We need a removable connector between a gas line and an acrylic port; 4,000 a year.

Port, measured inward from its face: mouth 12 mm across, narrowing to a smooth 11.4 mm bore from 0.6 to 3 mm, then 7/16-20 UNF to 12.7 mm, where granules begin. A 9 × 1.5 mm O-ring seals in the smooth bore. Seating torque is 1 N m; keep pressure on the acrylic near 10 MPa.

Line side: 7/16-20 UNF nut, ferrule cone 20° to the axis and 8.2 mm at its mouth, for 6.35 or 3.18 mm tube. A 9/16 inch spanner holds the part. A push-on cap, 8 mm deep inside, grips behind the nut thread.

It also carries a sintered disc, 6.35 × 1.6 mm, and on the granule side a soft pad, 7.5 × 2 mm, which users renew. Gas with traces of water and oil vapour at 6.9 bar, 2 L/min, 5 to 50 °C.

Brass C360 hexagon bar, 14.29 mm across flats, suits the spanner and turns quickly from both ends. It is then nickel plated.

The 12 mm stud stops short of the granules and has 7 mm of full thread. Its 9.1 mm groove leaves 1.15 mm for the O-ring, a 23% squeeze. The 14.2 mm collar is nearly as wide as the flats and bears on 45 mm², so 450 N at 1 N m gives 10 MPa.

Behind the ferrule cone, a 6.5 mm socket takes the larger tube and a deeper 3.3 mm socket the smaller. The 118° cone between them guides the smaller tube in. The nut thread ends at a 9.3 mm neck, where the cap can grip.

In the stud's tip, a 6.5 mm lip and a 7.5 × 1.7 mm groove hold the pad by its rim. The disc presses into a 6.32 mm seat beyond. A 5 mm chamber spreads gas from the 2.3 mm passage over the disc.

The model, in FreeCAD:

```python
"""Fitting. The collar bears at z = 0, the stud points down."""

import math
import FreeCAD as App
import Part
from FreeCAD import Vector

THREAD_D = 11.11
STUD_L = 12
SHANK_L, GROOVE_D, GROOVE_L = 1.2, 9.1, 1.8
COLLAR_D, COLLAR_T = 14.2, 0.6
HEX_AF, HEX_CORNER_D, HEX_TOP, HEX_ANGLE = 14.29, 16.2, 7.9, 20
NECK_D, NOSE_TOP, NOSE_BREAK = 9.3, 18.4, 0.2
NUT_THREAD_FROM, NUT_THREAD_TO = 10.4, 16.8
CONE_D, CONE_ANGLE = 8.2, 20
SOCKET_D, SOCKET_L = 6.5, 7.9  # for 1/4 inch tube
LINE_D, LINE_L = 3.3, 12.7  # socket for 1/8 inch tube
FUNNEL_ANGLE = 118  # the cone between the sockets leads 1/8 inch tube in
PASSAGE_D = 2.3
HEX_CHAMFER = (HEX_CORNER_D - COLLAR_D) / 2 * math.tan(math.radians(HEX_ANGLE))
CONE_L = (CONE_D - SOCKET_D) / 2 / math.tan(math.radians(CONE_ANGLE))
FUNNEL_L = (SOCKET_D - LINE_D) / 2 / math.tan(math.radians(FUNNEL_ANGLE / 2))
LIP_D, LIP_T = 6.5, 0.5
PAD_D = 7.5
PAD_GROOVE_L = 1.7
FRIT_T = 1.6
FRIT_SEAT_D, FRIT_LEAD = 6.32, 0.3  # 0.04 tight after the nickel
PLENUM_D, PLENUM_L = 5, 5.5  # spreads the gas over the frit
FRIT_DEPTH = LIP_T + PAD_GROOVE_L

groove, neck, crest, collar, corner = (d / 2 for d in (GROOVE_D, NECK_D, THREAD_D, COLLAR_D, HEX_CORNER_D))

def thread(root, low, high):
    return (root, low), (crest, low + crest - root), (crest, high - crest + root), (root, high)

def turned(points, base=0):
    """Solid of revolution about Z from (radius, height) points, heights counted from base."""
    profile = [Vector(r, 0, base + z) for r, z in points]
    face = Part.Face(Part.makePolygon(profile + profile[:1]))
    return face.revolve(Vector(0, 0, 0), Vector(0, 0, 1), 360)

fitting = turned([(0, -STUD_L), *thread(groove, -STUD_L, -SHANK_L - GROOVE_L), (groove, -SHANK_L), (crest, -SHANK_L),
                  (crest, 0), (collar, 0), (collar, COLLAR_T), (corner, COLLAR_T + HEX_CHAMFER),
                  (corner, HEX_TOP - HEX_CHAMFER), (collar, HEX_TOP), (neck, HEX_TOP),
                  *thread(neck, NUT_THREAD_FROM, NUT_THREAD_TO), (neck, NOSE_TOP - NOSE_BREAK),
                  (neck - NOSE_BREAK, NOSE_TOP), (0, NOSE_TOP)])

hex_r = HEX_AF / 2 / math.cos(math.radians(30))
hexagon = Part.makePolygon([Vector(hex_r * math.cos(math.radians(a)), hex_r * math.sin(math.radians(a)), -NOSE_TOP)
                            for a in range(0, 361, 60)])
fitting = fitting.common(Part.Face(hexagon).extrude(Vector(0, 0, 2 * NOSE_TOP)))

# ferrule cone and tube sockets
sockets = turned([(0, 0), (0, -LINE_L), (LINE_D / 2, -LINE_L), (LINE_D / 2, -SOCKET_L - FUNNEL_L),
                  (SOCKET_D / 2, -SOCKET_L), (SOCKET_D / 2, -CONE_L), (CONE_D / 2, 0)], NOSE_TOP)
# frit seat
frit_seat = turned([(0, 0), (LIP_D / 2, 0), (LIP_D / 2, FRIT_DEPTH), (FRIT_SEAT_D / 2, FRIT_DEPTH + FRIT_LEAD),
                    (FRIT_SEAT_D / 2, FRIT_DEPTH + FRIT_T), (0, FRIT_DEPTH + FRIT_T)], -STUD_L)
pad_groove = Part.makeCylinder(PAD_D / 2, PAD_GROOVE_L, Vector(0, 0, LIP_T - STUD_L))
plenum = Part.makeCylinder(PLENUM_D / 2, PLENUM_L, Vector(0, 0, -STUD_L))
passage = Part.makeCylinder(PASSAGE_D / 2, STUD_L + NOSE_TOP, Vector(0, 0, -STUD_L))
for tool in (sockets, frit_seat, pad_groove, plenum, passage):
    fitting = fitting.cut(tool)

result = fitting.removeSplitter()
Part.show(result)
```
